Where a 4 mm tether is hooked to an underwater vehicle, its end turns back on itself in an eye and is bound to the standing part. This piece shapes the eye and takes the pull, 350 N at most, between the tether and the 6 mm round bar of a snap hook. The tether must not be bent to a radius under 17 mm at its centreline. Taking the eye's centre as datum, the binding starts 46 mm away and is 24 long; in it the two legs lie side by side, 8 mm between centres. It works in fresh and salt water and is handled with gloves. 50 a year are enough.

With 50 a year and a grooved teardrop to form, sintered PA12 needs no tool and can't corrode or cut the jacket.

The round end has a core radius of 16.8, so the tether's centreline runs at about 19, above its limit of 17. Cheeks 1.2 thick rise to a radius of 19, level with the middle of the tether, and leave a groove 4.6 wide. The flanks run straight to the binding, where the legs come together.

The hook's bar sits in a hole of 11.5 radius and squeezes the 5.3 mm wall against the tether. In so wide a hole the bar, even if it lies straight, touches only a strip about 0.7 mm wide. Over 0.7 × 7 mm, 350 N makes about 70 MPa, above the 45 MPa or so at which the nylon yields, so at full pull the bar presses a shallow dent into it. The wall itself holds: as a half ring fixed at both ends it bends under 0.15 × 350 N × 14.15 mm = 743 N mm, which on a section 7 wide and 5.3 high makes 23 MPa, about half the nylon's strength. A tongue 3 mm wide runs 8 mm in between the bound legs, where 4 mm is free, so the binding also holds the thimble when the line goes slack.

CAD program (FreeCAD, mm):

```python
"""Thimble."""

import FreeCAD as App
import Part
from FreeCAD import Vector

SIDES = (1, -1)
TETHER = 4
THIMBLE_R = 19
THIMBLE_HOLE = 11.5
THIMBLE_T = 7
BINDING_X = 58
BINDING_L = 24
BINDING_LAP = 8


def block(xs, ys, zs):
    size = [abs(b - a) for a, b in (xs, ys, zs)]
    return Part.makeBox(*size, Vector(min(xs), min(ys), min(zs)))


def drop(radius, tip, z, height):
    """A circle drawn out to a point at x = tip."""
    x = radius**2 / tip
    y = (radius**2 - x**2) ** 0.5
    arc = Part.Arc(Vector(x, y, z), Vector(-radius, 0, z), Vector(x, -y, z)).toShape()
    point = Part.makePolygon([Vector(x, -y, z), Vector(tip, 0, z), Vector(x, y, z)])
    face = Part.Face(Part.Wire([arc] + point.Edges))
    return face.extrude(Vector(0, 0, height))


core, tip = THIMBLE_R - TETHER / 2 - 0.2, BINDING_X - BINDING_L / 2
thimble = drop(core, tip + 3, -THIMBLE_T / 2, THIMBLE_T)
for s in SIDES:  # cheeks keep the tether in its groove
    thimble = thimble.fuse(drop(THIMBLE_R, tip + 10, s * THIMBLE_T / 2, -s * 1.2))
thimble = thimble.removeSplitter()
thimble = thimble.cut(block((tip, tip + 20), (-10, 10), (-5, 5)))
# the binding laps over this tip
thimble = thimble.fuse(block((tip - 5, tip + BINDING_LAP), (-1.5, 1.5), (-THIMBLE_T / 2, THIMBLE_T / 2)))
thimble = thimble.removeSplitter()
thimble = thimble.cut(drop(THIMBLE_HOLE, 17, -THIMBLE_T, 2 * THIMBLE_T))

result = thimble.removeSplitter()
Part.show(result)
```
